A drawer is opened by a steel lip 592 mm long and 1.5 mm thick (1.7 mm with its powder coat) that hangs 19 mm down from a 24 mm deep ledge; fingers go behind it. This part covers the lip's edge as a smooth, bright grip and must hold when a locked drawer is pulled with 300 N. A plastic cap closes each end. Measured from the lip's outer face, and centred 9.8 mm below the ledge's top, each cap has a tongue 1.5 mm thick, 5 mm high and 8 mm long against that face. It also has a hood 15 mm high whose inside is 2.7 mm out, and behind the lip an arm 5 mm high. The caps must seat on the lip's ends. Oily hands, damp air; 2,000 a year.

One constant section along the whole lip means an extrusion: aluminium 6063-T6, sawn to length, deburred and anodised for the bright finish.

It slides on from the end and needs no glue. A top flange lies on the ledge, and at the bottom a hook turns up about 6 mm behind the lip. Fingers press the hook's 1.2 mm wall flat against the steel, so a 300 N pull goes into the lip and doesn't bend the hook open. The hook stays below the caps' arms. In front, 0.5 mm of play, clear of the coat, lets the trim slide.

A groove 10 mm high takes the caps' tongues, which fill that play. The coated lip and a tongue need 1.7 + 1.5 = 3.2 mm. A hook set for bare steel would leave them 3.0 mm and jam them, and one set for the coat alone would leave nothing for the extrusion's tolerance, some 0.15 mm. So the hook stands 1.9 mm behind the coated lip's outer face: from there to the groove's bottom is 1.9 + 1.5 = 3.4 mm, 0.2 mm more than they need. A pull closes these 0.2 mm before the hook bears on the lip. Two beads stand 1 mm proud along the edges, 16 mm apart, so the 15 mm hoods fit between them. All corners are rounded to 0.4 mm. The trim is sawn at 591.7 mm, 0.3 mm shorter than the lip, so that the caps seat on steel.

The part in FreeCAD (millimetres):

```python
"""Pull trim."""

import FreeCAD as App
import Part
from FreeCAD import Vector

FRONT_T = 1.7  # the lip with its powder coat
PULL_W = 592
TRIM_H, TRIM_T, TRIM_BEAD, TRIM_LIP = 22, 1.2, 3, 6
TRIM_HOOK = 8
TRIM_PLAY = 0.5
HOOK_PLAY = 0.2  # behind the lip, so that the caps' tongues go in
GROOVE_H = 10
FORK_T = 1.5
CAP_PLAY = 0.3
TRIM_FACE = FORK_T + TRIM_T
TRIM_BACK = -FRONT_T - HOOK_PLAY - TRIM_T
TRIM_L = PULL_W - CAP_PLAY  # sawn short, so that the caps seat on the pull


def trim_outline():
    """A face with two beads, a lip on top of the pull, a groove for the caps, and a deep hook behind the pull: it slides on from the end."""
    edge, inner, bead, hook = TRIM_H / 2, TRIM_H / 2 - TRIM_T, TRIM_FACE + 1, TRIM_HOOK - TRIM_H / 2
    return [(TRIM_BACK, -edge), (bead, -edge), (bead, TRIM_BEAD - edge), (TRIM_FACE, TRIM_BEAD - edge), (TRIM_FACE, edge - TRIM_BEAD),
            (bead, edge - TRIM_BEAD), (bead, edge), (-TRIM_LIP, edge), (-TRIM_LIP, inner), (TRIM_PLAY, inner),
            (TRIM_PLAY, GROOVE_H / 2), (FORK_T, GROOVE_H / 2), (FORK_T, -GROOVE_H / 2), (TRIM_PLAY, -GROOVE_H / 2),
            (TRIM_PLAY, -inner), (TRIM_BACK + TRIM_T, -inner), (TRIM_BACK + TRIM_T, hook), (TRIM_BACK, hook)]


points = [Vector(x, y, -TRIM_L / 2) for x, y in trim_outline()]
profile = Part.Face(Part.makePolygon(points + points[:1]))
trim = profile.extrude(Vector(0, 0, TRIM_L))
trim = trim.makeFillet(0.4, [e for e in trim.Edges if e.BoundBox.ZLength > TRIM_L / 2])

result = trim
Part.show(result)
```
